The nose of our folding quadcopter needs a roof that also clamps the front arm hinges. Datum: floor at the craft's centre, nose toward −y, z up, mm.

Hinges are at (±28.4, −29.2). On each arm an O-ring is closed at z 37.5 with about 20 N. The Ø5.6 post ends at 37.9; its Ø3.5 socket has its floor at 32.3, and a 1.7 × 10 screw comes from below. Two more sockets, Ø3.75, floor 32.2, are at (±13.2, −46), for 1.7 × 6 screws from below. Detents, pressed on posts, must not lift; each has its rim, top 38.2, at (±18.2, −42.5).

The nose is 64.4 wide, its front at y −53.2. A separate nose panel closes that front and carries a headlight at each corner, x ±25.4; its two upper tabs, faces at y −52, tops at z 37.2, need something before them to hold it. The rear cover begins at y −20 between x ±17.8 and runs to (±21.5, −8); its underside there is just above z 46.

The camera tilts about y −46.2, z 24.7 on Ø3.1 trunnions with 1 mm rubber rings at x ±7.4. Keep them seated, and stop its tabs at 45°, where they reach y −42.7, z 32.2. We need 100,000 a year.

One ABS moulding can do all of this if every feature can be formed from straight above or below, so that the mould needs no slides. The skin is 1.2 mm thick, with creased facets that stiffen it.

At each hinge a ring about 9.5 mm across presses the O-ring at z 37.5. A 3.4 mm boss inside it enters the post, and the screw gets 4.9 mm of thread there. The roof thus ties the post's top, which would otherwise stand as a free cantilever under the arm's load.

Two bosses near the nose take the other screws, and two pins keep the detents down. A lip along the front, down to z 35.2, stands before the nose panel's tabs and holds it. At the rear, two tabs slip under the rear cover, which holds that edge without more screws.

Over the camera, keepers end at z 27.05. The rubber rings' tops would stand at 27.25, so they are squeezed 0.2 mm and give the tilt its friction. A cross bar meets the camera's tabs at 45°.

CAD program (CadQuery, mm):

```python
"""Canopy."""

import math
import cadquery as cq

ROTOR_X, ROTOR_Y = 98, 78
FRONT_Z = 28
FRONT_ANGLE = 35
FRONT_ARM = 85
WALL = 1.2
THIN = 1.1
DRAFT, FINE = 1, 0.5  # degrees
PLAY = 0.2
BEAM_Z1 = 9.4
NOSE_Z = 25
NOSE_X = 17.6
NOSE_Y = -53.2
WING_X = 32.2
WING_FRONT = -43.3
WING_REAR = -9.4
CANOPY_Z, CANOPY_EDGE, CANOPY_REAR, CANOPY_PEAK, LIP_Z = 37.8, 39, -20, (21.5, -8), 35.2
CANOPY_CROWN = [(-54, 39.7), (-46, 42.6), (-36, 45.0), (-21, 46.5), (-7, 46.5)]  # y and z of its creases
CROWN = 0.7
ROOF_Z = 50
CAMERA_Y = -46.2
CAMERA_Z = 24.7
CAMERA_W = 10.3
CAMERA_TILT = 45
POST_D = 5.6
THRUST_D = 9.8
HINGE_GAP = 0.1
HINGE_SEAT, HINGE_BOSS_Z, HINGE_BOSS_D = -0.8, 4.3, 3.4  # the pivot screw's head; where the boss from above stands in the post, and its tip
DETENT_H = 6.2
DETENT_UP = 4
LEAF_Y = 5.9
LEAF_L = 11
LEAF_ROOT = 1.9
KEY_L, KEY_W = 4.6, 3.2
FRONT_DETENT = -28
LARGE = (1.7, 3.2, 1.41, 1.35)
BODY_SCREW_L = 6
HINGE_SCREW_L = 10
GRIP = 1.2
CANOPY_SCREW = (13.2, -46, 31)
TRUNNION_D = 3.1
TRUNNION_END = 8.1
RING_X = 7.4
RING_SQUEEZE = 0.2
STOP_TAB = (7.8, 2.8)
FRONT_LEFT = cq.Location((-ROTOR_X, -ROTOR_Y, FRONT_Z), (0, 0, 1), FRONT_ANGLE)
FRONT_HINGE = FRONT_LEFT * cq.Location((FRONT_ARM, 0, -FRONT_Z))  # on the floor under the left hinges, x along the open arm


def slope(angle):
    return math.tan(math.radians(angle))


def prism(points, z0, z1, angle=0):
    """An outline extruded from z0 to z1; it narrows toward z1 by the draft angle."""
    return cq.Workplane("XY", origin=(0, 0, z0)).polyline(points).close().extrude(z1 - z0, taper=angle)


def brick(x0, x1, y0, y1, z0, z1, angle=0):
    return prism([(x0, y0), (x1, y0), (x1, y1), (x0, y1)], z0, z1, angle)


def turned(profile, at=(0, 0)):
    """A profile of (r, z) points revolved about an upright axis."""
    return (
        cq.Workplane("XZ")
        .polyline(profile)
        .close()
        .revolve(360, (0, 0, 0), (0, 1, 0))
        .translate((at[0], at[1], 0))
    )


def post(d, z0, z1, angle=FINE, at=(0, 0), lead=0):
    """A round boss or core pin of diameter d at z0 that narrows toward z1, with a lead-in chamfer at its tip."""
    tip, way = d / 2 - abs(z1 - z0) * slope(angle), math.copysign(1, z1 - z0)
    end = [(tip + lead * slope(angle), z1 - way * lead), (tip - lead, z1)] if lead else [(tip, z1)]
    return turned([(0, z0), (d / 2, z0), *end, (0, z1)], at)


def bore(d, z0, z1, angle=0, at=(0, 0), lead=0.3):
    """A hole from its mouth at z0 to its floor at z1, where it is d across, with a lead-in chamfer."""
    way = math.copysign(1, z1 - z0)
    mouth = d / 2 + abs(z1 - z0) * slope(angle)
    return turned([(0, z0), (mouth + lead, z0), (mouth, z0 + way * lead), (d / 2, z1), (0, z1)], at)


def pair(shape):
    """A feature and its mirror image on the other side of the body."""
    return shape.mirror("YZ", union=True)


def inset(points, by):
    """An open chain of points, moved to its left by a wall's thickness."""
    ways = [cq.Vector(b[0] - a[0], b[1] - a[1], 0).normalized() for a, b in zip(points, points[1:])]
    normals = [cq.Vector(-w.y, w.x, 0) for w in ways]
    mitres = [(a + b) * (1 / (1 + a.dot(b))) for a, b in zip([normals[0], *normals], [*normals, normals[-1]])]
    return [(x + by * m.x, y + by * m.y) for (x, y), m in zip(points, mitres)]


def vault(y, half, wall=0):
    """A section across the body at y: facets through the (x, z) points on both sides, and a crowned top."""
    top = half[-1][1] + CROWN
    half = inset([*half, (0, top + CROWN)], wall)[:-1]
    if wall:
        half[0] = (half[0][0], half[0][1] - 1)
    return (
        cq.Workplane("XZ", origin=(0, y, 0))
        .polyline([*((-x, z) for x, z in reversed(half)), *half])
        .threePointArc((0, top - wall), (-half[-1][0], half[-1][1]))
        .close()
        .val()
    )


def hood(wall=0):
    """The faceted roof of the nose, which canopy and nose panel share; with a wall, the room under it."""
    sections = [
        vault(y, [(WING_X + 0.4, NOSE_Z), (WING_X + 0.1, CANOPY_EDGE), (NOSE_X, z)], wall) for y, z in CANOPY_CROWN
    ]
    return cq.Workplane(obj=cq.Solid.makeLoft(sections))


def canopy_block():
    """Straight sides, a notch for the rear cover, and a scallop over each headlight."""
    peak_x, peak_y = CANOPY_PEAK
    side = WING_X + 1
    scallop = cq.Edge.makeThreePointArc(
        cq.Vector(NOSE_X, NOSE_Y + 1.2, 0), cq.Vector(23.6, -45.6, 0), cq.Vector(side, WING_FRONT + 0.6, 0)
    )
    center = scallop.arcCenter()
    headlight = post(2 * scallop.radius(), LIP_Z, ROOF_Z, -FINE, (center.x, center.y))
    nose = brick(-NOSE_X, NOSE_X, NOSE_Y - 0.3, CANOPY_REAR - 20, LIP_Z, ROOF_Z, FINE)
    # The wings beside the notch reach forward into the middle
    root_y = CANOPY_REAR - 10
    notch_x = NOSE_X + 0.2
    root_x = notch_x + (root_y - CANOPY_REAR) * (peak_x - notch_x) / (peak_y - CANOPY_REAR)
    wing = prism([(root_x, root_y), (side, root_y), (side, WING_REAR), (peak_x, peak_y)], LIP_Z, ROOF_Z, FINE)
    return (
        brick(-side - 1, side + 1, NOSE_Y, CANOPY_REAR, LIP_Z, ROOF_Z, FINE)
        .cut(headlight)
        .cut(headlight.mirror("YZ"))
        .union(nose)
        .union(wing)
        .union(wing.mirror("YZ"))
    )


def canopy_skin():
    return (
        canopy_block()
        .cut(brick(-50, 50, NOSE_Y + 0.9, 0, NOSE_Z, CANOPY_Z))
        .intersect(hood())
    )


def canopy_room():
    """The room under the skin, open to the rear between the peaks."""
    x, y = CANOPY_PEAK[0] + 0.3, CANOPY_PEAK[1] - 1.2
    front, rear = NOSE_Y + 0.9, WING_REAR - THIN
    ridge = y + x * (y - rear) / (WING_X - x)  # where the rear walls would meet
    return (
        prism([(WING_X, front), (WING_X, rear), (0, ridge), (-WING_X, rear), (-WING_X, front)], NOSE_Z, ROOF_Z, FINE)
        .union(brick(-x, x, CANOPY_REAR - 10, 0, NOSE_Z, ROOF_Z, FINE))
        .intersect(hood(WALL))
    )


def hanging_boss(at, roof, seat, screw, tip=None):
    return post((tip or screw[0] + 1.9) + 2 * (roof - seat - GRIP) * slope(DRAFT), roof, seat + GRIP, DRAFT, at, 0.2)


def pilot(at, mouth, floor, screw):
    return bore(screw[3], mouth, floor, 0, at, 0.2)


KEY_X, KEY_Y = LEAF_L + THIN + KEY_L / 2, LEAF_Y + LEAF_ROOT / 2


def top_bearing(at, base, roof):
    """Over a hinge: the ring that squeezes the O-ring, and the boss that the pivot's screw draws down into the post."""
    face = base + BEAM_Z1 + HINGE_GAP
    return (
        post(THRUST_D, roof, face, DRAFT, at)
        .cut(bore(POST_D + PLAY, face, roof, FINE, at, lead=0.1))
        .union(hanging_boss(at, roof, base + HINGE_BOSS_Z - GRIP, LARGE, HINGE_BOSS_D))
    )


def pivot_pilot(at, base):
    return pilot(at, base + HINGE_BOSS_Z, base + HINGE_SEAT + HINGE_SCREW_L + 0.8, LARGE)


def detent_keeper(key, z, roof):
    """Hangs over a detent's eye and keeps it on its key."""
    at = (key * cq.Location((KEY_X, KEY_Y + KEY_W / 2, 0))).toTuple()[0][:2]
    return post(2.6, roof, z + DETENT_UP + DETENT_H + PLAY, DRAFT, at)


FRONT_KEY = FRONT_HINGE * cq.Location((0, 0, 0), (0, 0, 1), FRONT_DETENT - 90)
CAMERA_GAP = CAMERA_W / 2 + PLAY
CANOPY_TAB = (10.5, 15.5, 44.8, 46)  # from x, to x, underside, top

hinge = FRONT_HINGE.toTuple()[0][:2]
well, seat = CANOPY_SCREW[:2], CANOPY_SCREW[2]
tab = cq.Location((0, 0, 0), (1, 0, 0), CAMERA_TILT) * cq.Location((0, *STOP_TAB))
_, tab_y, tab_z = tab.toTuple()[0]

inner = (
    pair(hanging_boss(well, ROOF_Z, seat, LARGE))
    .union(pair(top_bearing(hinge, FRONT_Z, 46)))
    .union(pair(detent_keeper(FRONT_KEY, FRONT_Z, 46)))
    # Keepers over the camera's trunnions and friction rings, and its stop
    .union(pair(brick(CAMERA_GAP + 0.05, TRUNNION_END + 0.3, CAMERA_Y - 1.3, CAMERA_Y + 1.3, 46, CAMERA_Z + TRUNNION_D / 2 + 1 - RING_SQUEEZE, FINE)))
    .union(pair(brick(CAMERA_GAP + 0.25, RING_X - 0.7, CAMERA_Y - 1.1, CAMERA_Y + 1.1, CAMERA_Z + TRUNNION_D / 2 + 1, CAMERA_Z + TRUNNION_D / 2 + 0.1)))
    .union(brick(-5.2, 5.2, CAMERA_Y + tab_y - 0.65, CAMERA_Y + tab_y + 0.65, 46, CAMERA_Z + tab_z, FINE))
    .intersect(hood(PLAY + 0.1))
)

result = (
    canopy_skin()
    .cut(canopy_room())
    .union(inner)
    .union(pair(brick(*CANOPY_TAB[:2], CANOPY_REAR - 2.5, CANOPY_REAR + 2.2, *CANOPY_TAB[2:])))  # lie under the rear cover
    .cut(pair(pilot(well, seat + GRIP, seat + BODY_SCREW_L + 3, LARGE)))
    .cut(pair(pivot_pilot(hinge, FRONT_Z)))
)
```
